The head of an inspection camera turns by walking a motor's pinion round a gear that stands still. Please design the still gear.

Along the axis, from the front face of the head's bearing:

- The gear has the space from 0 to 5. A locknut, 30 across, clamps it from the front.
- The bearing is a 6805, 25 x 37. Its inner ring stands still and measures about 29 across; its outer ring turns.
- The spindle inside is a hexagon, 20.95 across flats.
- The pinion has 17 teeth of module 0.8 and a 20 degree pressure angle, runs from 1 to 5, and its centre is 22.8 from the axis.

The head takes up to 1 N m and turns at up to 45 degrees a second, both ways, without end. The room is dry and greased. Build rate: 200 a year.

The centre distance fixes the teeth: 2 x 22.8 / 0.8 = 57, less the pinion's 17, makes 40. The gear is 33.6 across its tips.

At 1 N m the teeth carry 1 / 0.016 = 63 N. On a face 4 wide that bends them at about 50 MPa, so brass is strong enough. It is turned, broached and hobbed.

The first millimetre is a boss only 28 across. It presses on the bearing's inner ring and keeps the teeth off the outer ring, which turns. The boss is smaller than the 30 mm root circle, so the hob runs out freely.

A 21 mm hexagon bore fits the spindle with 0.05 play and takes the torque without key or pin. The locknut takes up the length.

The part in build123d (millimetres):

```python
"""Pan gear."""

import math
from collections import namedtuple
from build123d import *

UP = (0, 0, 1)
Turned = namedtuple("Turned", "outside inside")  # rows of (diameter, z) or (diameter, z, chamfer), z rising
Gear = namedtuple("Gear", "module teeth shift backlash", defaults=(0, 0.1))  # backlash: what comes off each tooth
PRESSURE_ANGLE = 20


def tip_d(gear):
    return round(gear.module * (gear.teeth + 2 + 2 * gear.shift), 2)


PAN_GEAR = Gear(0.8, 40)
NECK_HEX = 21
PAN_GEAR_BLANK = Turned([(28, 0), (28, 1), (33.6, 1), (33.6, 5)], [(20.5, 0), (20.5, 5)])


def half_section(piece):
    """Half the section of a turned piece, with its chamfers."""
    inside = piece.inside[::-1]
    top, bottom = piece.outside[-1][1], piece.outside[0][1]
    if not inside:
        inside = [(0, top), (0, bottom)]
    elif inside[0][1] < top:
        inside = [(0, top), (0, inside[0][1]), *inside]
    elif inside[-1][1] > bottom:
        inside = [*inside, (0, inside[-1][1]), (0, bottom)]
    rows = piece.outside + inside
    corners, points = [Vector(row[0] / 2, 0, row[1]) for row in rows], []
    for k, row in enumerate(rows):
        neighbours = (corners[k - 1], corners[(k + 1) % len(rows)])
        points += [corners[k] + (n - corners[k]).normalized() * row[2] for n in neighbours] if len(row) > 2 else [corners[k]]
    return Face(Wire.make_polygon(points))


def flank(gear, r, tooth, hand):
    """The point at a radius on one flank of an involute tooth; tooth 0 lies on +x."""
    alpha, pitch_d = math.radians(PRESSURE_ANGLE), gear.module * gear.teeth
    roll = math.acos(min(1, base_r(gear) / r))
    thickness = gear.module * (math.pi / 2 + 2 * gear.shift * math.tan(alpha)) - gear.backlash
    angle = 2 * math.pi * tooth / gear.teeth + hand * (thickness / pitch_d + math.tan(alpha) - alpha - math.tan(roll) + roll)
    return r * math.cos(angle), r * math.sin(angle)


def base_r(gear):
    return gear.module * gear.teeth / 2 * math.cos(math.radians(PRESSURE_ANGLE))


def tooth_gap(gear, k, tip, clearance=0):
    """Both flanks and the root between teeth k and k + 1."""
    root = tip_d(gear) / 2 - 2.25 * gear.module
    foot = max(base_r(gear), root + clearance)
    edges = [Edge.make_line(flank(gear, root, k, 1), flank(gear, root, k + 1, -1))]
    for side in ((k, 1), (k + 1, -1)):
        edges.append(Edge.make_three_point_arc(*[flank(gear, r, *side) for r in (foot, (foot + tip) / 2, tip)]))
        if root < foot:
            edges.append(Edge.make_line(flank(gear, root, *side), flank(gear, foot, *side)))
    return edges


def teeth(gear):
    """The outline of a spur gear."""
    tip, edges = tip_d(gear) / 2, []
    for k in range(gear.teeth):
        edges += [Edge.make_line(flank(gear, tip, k, -1), flank(gear, tip, k, 1)), *tooth_gap(gear, k, tip)]
    return Face(Wire(edges))


def hexagon(flats):
    with BuildSketch(mode=Mode.PRIVATE) as sketch:
        RegularPolygon(flats / 2, 6, major_radius=False)
    return sketch.face()


def pocket(place, outline, depth):
    extrude(place * outline, depth, dir=-Plane(place).z_dir, mode=Mode.SUBTRACT)


blank = PAN_GEAR_BLANK
gear = PAN_GEAR
bore = hexagon(NECK_HEX)

start, end = blank.outside[0][1], blank.outside[-1][1]
with BuildPart() as part:
    revolve(half_section(blank), Axis.Z)
    extrude(Pos(0, 0, start) * teeth(gear), end - start, dir=UP, mode=Mode.INTERSECT)
    if bore:
        pocket(Pos(0, 0, end), bore, end - start)

result = part.part
```
